A user opens and shuts a clear acrylic cabinet door with this handle, pulling or pushing with up to 20 N, often in gloves. It stands on the door's flat outer face, where two M2.5 screws come through from inside, 24 mm above and below its centre, and project 6.5 mm; a latch keeper begins 26 mm to the left of that centre, and there is 90 mm of free room in front. The screw holes in the door must end up airtight, the cabinet is kept at -20 to 50 °C, and 1,000 handles are made each year.

Fingers need something to hook behind, and the door needs a broad flat seat to cement to. A T section gives both: a stem 16 mm wide and 22 deep, and a head 25.4 mm wide that overhangs it by 4.7 mm on each side. It stands 38 mm out and is 76.2 mm long, about the width of four fingers.

Acrylic takes the same solvent cement as the door. The 16 × 76.2 mm seat closes the screw holes, and 20 N on its 1,219 mm² is next to nothing.

It is milled from 1 in sheet, whose thickness gives the width of the head. The corners under the head are rounded to 4 mm, which suits the cutter and spares the acrylic a sharp notch. The two blind threads are 9.5 mm deep, so the screws cannot bottom.

The model, in FreeCAD:

```python
"""Handle. A T in section: the fingers hook behind its head."""

import math

import FreeCAD as App
import Part
from FreeCAD import Vector

HANDLE_W = 25.4
HANDLE_H = 76.2
HANDLE_OUT = 38
HANDLE_R = 1.5
STEM_W, STEM_L, STEM_R = 16, 22, 4
HANDLE_SCREWS = (-24, 24)
M25 = 2.5
M25_CORE = 2.05
EDGE_HOLE = (9.5, 11)
HANDLE_HOLES = [Vector(0, y, 0) for y in HANDLE_SCREWS]


def arch(width, height, radius):
    """An outline that is square below and rounded above."""
    x = width / 2
    k = radius * (1 - math.sqrt(0.5))
    left = Vector(-x, 0, height - radius)
    top_left = Vector(-x + radius, 0, height)
    top_right = Vector(x - radius, 0, height)
    right = Vector(x, 0, height - radius)
    outline = [
        Part.makePolygon([left, Vector(-x, 0, 0), Vector(x, 0, 0), right]),
        Part.Arc(right, Vector(x - k, 0, height - k), top_right).toShape(),
        Part.makeLine(top_right, top_left),
        Part.Arc(top_left, Vector(-x + k, 0, height - k), left).toShape(),
    ]
    edges = [e for shape in outline for e in shape.Edges]
    return Part.Face(Part.Wire(edges))


def tapped_hole(thread, drill, d=M25, core=M25_CORE):
    return Part.makeCylinder(d / 2, thread).fuse(Part.makeCylinder(core / 2, drill))


stem = Part.makeBox(STEM_W, HANDLE_H, STEM_L, Vector(-STEM_W / 2, -HANDLE_H / 2, 0))
head = arch(HANDLE_W, HANDLE_OUT - STEM_L, HANDLE_R)
head.translate(Vector(0, -HANDLE_H / 2, STEM_L))
handle = stem.fuse(head.extrude(Vector(0, HANDLE_H, 0))).removeSplitter()

inner_corners = [
    e for e in handle.Edges
    if abs(abs(e.CenterOfMass.x) - STEM_W / 2) < 1e-4
    and abs(e.CenterOfMass.z - STEM_L) < 1e-4
]
handle = handle.makeFillet(STEM_R, inner_corners)

for position in HANDLE_HOLES:
    handle = handle.cut(tapped_hole(*EDGE_HOLE).translated(position))

result = handle
Part.show(result)
```
